A 13 g toy quadcopter stands on this part, which holds its motors and battery from below. With heights from the floor and positions from the centre, it carries a circuit board with its underside at 9.2 mm and top at 10 mm, a 17.6 x 16 x 6 mm pouch cell whose top must lie at 7.8 mm, and four 6 mm motor cans, 23 mm out on the diagonals, from 1.8 to 13.8 mm, each with two 0.5 mm leads that go from under the can up its inner side. The upper shell has 0.95 mm pilot holes for 1.2 x 5 mm screws, 14.2 mm out on each diagonal, and a lug outside each motor, 5.25 mm from its axis and 10 to 10.6 mm high; a slide switch 6.7 x 2.6 x 1.4 mm hangs under the board's rear edge by tabs whose solder lands span 8.3 mm, a light hangs 3.9 mm outward of each motor, and the front left and rear right arms need a mark. Yearly need: 200,000.

The cell takes the lowest place, so a tub with 0.95 mm walls hangs 0.85 mm above the floor and the arms stay shallow, with their undersides at 6.9 mm. Four pegs round each motor are the feet. Ledges on them carry the can at 1.8 mm, and the gap between the inner two lets the leads out to a slot in the arm.

The can sits in a 6.05 mm bore. Three crush ribs at 5.8 mm take up the tolerance, so the motor presses in without glue. A web across each arm supports the board and takes the screw, whose head sinks into a 2.4 mm counterbore.

Outside each motor a loop 0.9 mm thick springs over the lug and catches it by 0.3 mm. The gap under the loop lets mould steel form its underside, so this ABS moulding needs no slides. The rim is notched for switch and lights, and a pip marks each of the two arms.

CAD program (CadQuery, mm):

```python
"""Lower shell."""

import cadquery as cq

ARM = 23  # centre to motor axis
ARM_ANGLES = (135, 45, -45, -135)
SPINS = (-1, 1, -1, 1)  # seen from above: 1 anticlockwise, -1 clockwise
WAIST = 10.25  # half the body's width
SIDE_R = 17  # the four concave sides
SIDE_CENTRE = WAIST + SIDE_R
POD_R = 4.5
WALL = 0.9  # the least that ABS fills
SCREW_AT = 14.2  # along each arm
BOARD_Z, BOARD_T = 9.2, 0.8
SEAM = BOARD_Z + BOARD_T
LEAD_IN = 0.3
PLAY = 0.2  # between mouldings and what they hold
CROWN = ((0, 15), (7, 14.6), (14, 13.6), (21, 12.9))  # radius, height of the upper shell's dome; this shell uses only the last radius
POD_ROOM_R = 3.6
LUG_H = 0.6
BELLY, BELLY_EDGE = 6.9, 1.2  # underside of the arms
BILGE = (1.7, 2.7)  # quarter ellipse from the rim: inward, downward
CUP_BULGE = ((POD_R, BOARD_Z), (4.33, 7.9), (3.8, 6.7))  # radius, height
LOWER_BORE, GRIP_L, FEET_BORE = 6.05, 1.6, 5.9  # seat of the motor; the feet close in with their draft and spring on the can
CRUSH_BORE, CRUSH_W, CRUSH_ANGLES = 5.8, 0.3, (0, 105, -105)  # three crush ribs between the feet grip the can
FOOT_AT, FOOT_D, FOOT_TIP_D, FOOT_ROUND = 3.2, 2.05, 1.85, 0.7
TUB_L, TUB_W, TUB_Z, TUB_DRAFT = 20.4, 18.4, 0.85, 0.6
TUB_WALL, TUB_EDGE, TUB_END = 0.95, 2.3, 1.8  # its wall; the radii of its long lower edges, and round its ends
NICHE_W, NICHE_TOP = 7.4, 4.2  # in the front lower edge; a wall behind it follows the cell and covers it
CLIP_IN, CLIP_OUT, CLIP_TOP, CLIP_ROOT = 4.95, 5.85, 11.7, 7.5  # the band is a full wall thick
CLIP_SPAN, CLIP_OPEN = 102, 80  # degrees: over the posts, between them; the lug strains the band by under 3% as it passes
CLIP_UNDER = SEAM + LUG_H + PLAY
CLIP_BLEND = 0.2  # at the root of each post
LIGHT_W, LIGHT_H, LIGHT_DEEP = 3.6, 1, 1.8  # window for the LED
SCREW_SEAT, COUNTERBORE, CLEAR_D = 7.6, 2.4, 1.35  # the screws go in from below
BULKHEAD = 3.4  # the web across each arm on which the board lies
LEAD_SLOT_W, LEAD_SLOT_END = 2, 5.1
PIP_D = 1
PIP_H = 0.3
PIP_ON_ARM = 16.6
LED_AT = 3.9  # outward from the motor axis
MOTOR_D = 6
MOTOR_L = 12
MOTOR_TOP = 13.8
MOTOR_FOOT = MOTOR_TOP - MOTOR_L
CELL_W = 16
CELL_Z = TUB_Z + TUB_WALL
CELL_SIDE_R = 2.9
SWITCH_L, SWITCH_W, SWITCH_H, SWITCH_FACE = 6.7, 2.6, 1.4, -10
LAND_SPAN = 8.3
LAND_ROOM = 0.6


def around(radius, angles, z=0):
    """Places about the z axis, each with its x axis pointing outward."""
    return [cq.Location((0, 0, 0), (0, 0, 1), angle) * cq.Location((radius, 0, z)) for angle in angles]


def placed(part, locations):
    """Copies of a part, one at each location."""
    return cq.Workplane(obj=cq.Compound.makeCompound([part.val().moved(location) for location in locations]))


ARMS = around(ARM, ARM_ANGLES)
SCREWS = around(SCREW_AT, ARM_ANGLES)


def sector(inner, outer, low, high, span):
    """A piece of a ring about z, centred on +x."""
    return (
        cq.Workplane("XZ")
        .moveTo(inner, low)
        .rect(outer - inner, high - low, centered=False)
        .revolve(span, (0, 0), (0, 1))
        .rotate((0, 0, 0), (0, 0, 1), -span / 2)
    )


def side_scoop(rim, inward, rise, inset):
    """What one concave side takes from a shell: a quarter ellipse from the rim, turned about the side's centre."""
    section = (
        cq.Sketch()
        .push([((SIDE_R + inward) / 2, rim + rise / 2)])
        .rect(SIDE_R + inward, abs(rise) + 1)
        .reset()
        .push([(SIDE_R + inward, rim)])
        .ellipse(inward - inset, abs(rise) - inset, mode="s")
        .reset()
    )
    return cq.Workplane("XZ").placeSketch(section).revolve(360, (0, 0), (0, 1))


def tray(inset=0):
    """The shallow X of the lower shell without its pods; with an inset, the room in it."""
    scoop = side_scoop(BOARD_Z, BILGE[0], -BILGE[1], inset)
    return (
        cq.Workplane("XY", origin=(0, 0, BELLY + inset))
        .circle(CROWN[-1][0])
        .extrude(BOARD_Z - BELLY - inset)
        .cut(placed(scoop, around(SIDE_CENTRE, (0, 90, 180, 270))))
        .faces("<Z")
        .edges()
        .filter(lambda e: e.Length() > WAIST)
        .fillet(BELLY_EDGE - inset)
    )


def tub(inset=0):
    """The cell's tub; with an inset, the room in it."""
    return (
        cq.Workplane("YX", origin=(0, 0, BOARD_Z))
        .rect(TUB_W - 2 * inset, TUB_L - 2 * inset)
        .extrude(BOARD_Z - TUB_Z - inset, taper=TUB_DRAFT)
        .faces("<Z")
        .edges("|X")
        .fillet(TUB_EDGE - inset)
        .faces("<X or >X")
        .edges("not >Z")
        .fillet(TUB_END - inset)
    )


def pod_cup():
    """The lower half of a pod with its four feet and its loop clip, in the arm's frame."""
    foot = CUP_BULGE[-1][1]
    peg = (
        cq.Workplane(obj=cq.Solid.makeCone(FOOT_TIP_D / 2, FOOT_D / 2, CUP_BULGE[1][1] + 0.2))
        .faces("<Z")
        .edges()
        .fillet(FOOT_ROUND)
    )
    outline = [
        (POD_ROOM_R, CLIP_ROOT), (POD_R - 0.5, CLIP_ROOT), (CLIP_OUT + 0.05, BOARD_Z - 0.3), (CLIP_OUT + 0.05, BOARD_Z),
        (CLIP_OUT, CLIP_TOP - 0.1), (CLIP_OUT - 0.1, CLIP_TOP), (CLIP_IN + PLAY, CLIP_TOP), (CLIP_IN, CLIP_TOP - LEAD_IN),
        (CLIP_IN - 0.05, BOARD_Z), (POD_ROOM_R, BOARD_Z),
    ]
    section = (
        cq.Sketch()
        .polygon([*outline, outline[0]])
        .vertices(cq.selectors.NearestToPointSelector((CLIP_IN, BOARD_Z, 0)))
        .fillet(CLIP_BLEND)
        .reset()
    )
    clip = (
        cq.Workplane("XZ")
        .placeSketch(section)
        .revolve(CLIP_SPAN, (0, 0), (0, 1))
        .rotate((0, 0, 0), (0, 0, 1), -CLIP_SPAN / 2)
        .cut(sector(MOTOR_D / 2, CLIP_OUT + 1, foot, CLIP_UNDER, CLIP_OPEN))
    )
    return (
        cq.Workplane("XZ")
        .moveTo(*CUP_BULGE[0])
        .threePointArc(CUP_BULGE[1], CUP_BULGE[2])
        .lineTo(0, foot)
        .lineTo(0, BOARD_Z)
        .close()
        .revolve(360, (0, 0), (0, 1))
        .union(placed(peg, around(FOOT_AT, (45, 135, 225, 315))))
        .union(clip)
    )


def motor_well():
    """The room in a pod cup: a funnel, then the bore with its crush ribs, down to the ledges on the feet."""
    bore, crest, floor = LOWER_BORE / 2, CRUSH_BORE / 2, BELLY + WALL + 0.3
    rib = (
        cq.Workplane("XZ")
        .polyline([(crest, 0), (POD_R, 0), (POD_R, floor), (bore, floor), (crest, floor - LEAD_IN)])
        .close()
        .extrude(CRUSH_W / 2, both=True)
    )
    return (
        cq.Workplane("XZ")
        .polyline([
            (0, MOTOR_FOOT), (FEET_BORE / 2, MOTOR_FOOT), (bore, floor - GRIP_L), (bore, floor),
            (POD_ROOM_R - 0.1, floor + 2 * LEAD_IN), (POD_ROOM_R - 0.05, BOARD_Z), (0, BOARD_Z),
        ])
        .close()
        .revolve(360, (0, 0), (0, 1))
        .cut(placed(rib, around(0, CRUSH_ANGLES)))
    )


def lower_notches():
    """What is open to the seam: the four light windows, and the notch for the switch with a step for its tabs."""
    window = cq.Workplane("XY", origin=(LED_AT, 0, BOARD_Z - LIGHT_H)).box(
        LIGHT_DEEP, LIGHT_W, LIGHT_H, centered=(True, True, False)
    )
    notches = placed(window, ARMS)
    for width, deep in ((SWITCH_L, SWITCH_H + PLAY), (LAND_SPAN, LAND_ROOM)):
        notches = notches.union(
            cq.Workplane("XY", origin=(0, SWITCH_FACE - 1, BOARD_Z - deep)).box(
                width + 2 * PLAY, SWITCH_W + 1 + PLAY, deep, centered=(True, False, False)
            )
        )
    return notches


def lower_room():
    """The room in the tray, less the bulkheads."""
    bulkhead = cq.Workplane("XY").box(BULKHEAD, 2 * POD_R, SEAM, centered=(True, True, False))
    return tray(WALL).cut(placed(bulkhead, SCREWS))


def niche(inset=0):
    """The scoop in the tub's front lower edge; with an inset, the scoop and its wall."""
    y, z = CELL_W / 2 - CELL_SIDE_R, CELL_Z + CELL_SIDE_R
    top = NICHE_TOP + inset / 3 - z
    half = NICHE_W / 2 + inset
    cell_side = (
        cq.Workplane("YZ", origin=(0, y, z))
        .circle(CELL_SIDE_R + PLAY / 4 + TUB_WALL - inset)
        .extrude(half, both=True)
    )
    return (
        cq.Workplane("YZ", origin=(0, y, z))
        .moveTo(0, top - NICHE_TOP - inset)
        .rect(TUB_W / 2, NICHE_TOP + inset, centered=False)
        .extrude(half, both=True)
        .cut(cell_side)
    )


def cell_room(inset=TUB_WALL):
    """The room in the tub, less the wall of the niche."""
    return tub(inset).cut(niche(inset))


def lead_slot():
    """The way of a motor's leads through the floor of its arm, flared above."""
    half, floor = LEAD_SLOT_W / 2, BELLY + WALL
    side = [(half, MOTOR_FOOT), (half, floor - LEAD_IN / 2), (half + LEAD_IN, floor + 2 * LEAD_IN), (half + LEAD_IN, BOARD_Z)]
    return (
        cq.Workplane("YZ")
        .polyline([*side, *[(-y, z) for y, z in side[::-1]]])
        .close()
        .extrude(-LEAD_SLOT_END)
    )


def pip():
    """A round mark that hangs from z = 0; its root reaches into the wall above."""
    return (
        cq.Workplane(obj=cq.Solid.makeCone(PIP_D / 3, PIP_D / 2, PIP_H + PLAY, cq.Vector(0, 0, -PIP_H)))
        .faces("<Z")
        .edges()
        .fillet(PIP_H / 2)
    )


def screw_hole():
    """The counterbore and the clearance hole of one screw."""
    return (
        cq.Workplane("XY", origin=(0, 0, BELLY))
        .circle(COUNTERBORE / 2)
        .extrude(SCREW_SEAT - BELLY)
        .faces(">Z")
        .workplane()
        .circle(CLEAR_D / 2)
        .extrude(BOARD_Z - SCREW_SEAT)
    )


def make_lower_shell():
    marked = [angle for angle, way in zip(ARM_ANGLES, SPINS) if way < 0]
    return (
        tray()
        .union(tub())
        .union(placed(pod_cup(), ARMS))
        .cut(lower_room())
        .cut(cell_room())
        .cut(niche())
        .cut(placed(motor_well(), ARMS))
        .cut(placed(lead_slot(), ARMS))
        .cut(lower_notches())
        .cut(placed(screw_hole(), SCREWS))
        .union(placed(pip(), around(PIP_ON_ARM, marked, BELLY)))
    )


result = make_lower_shell()
```
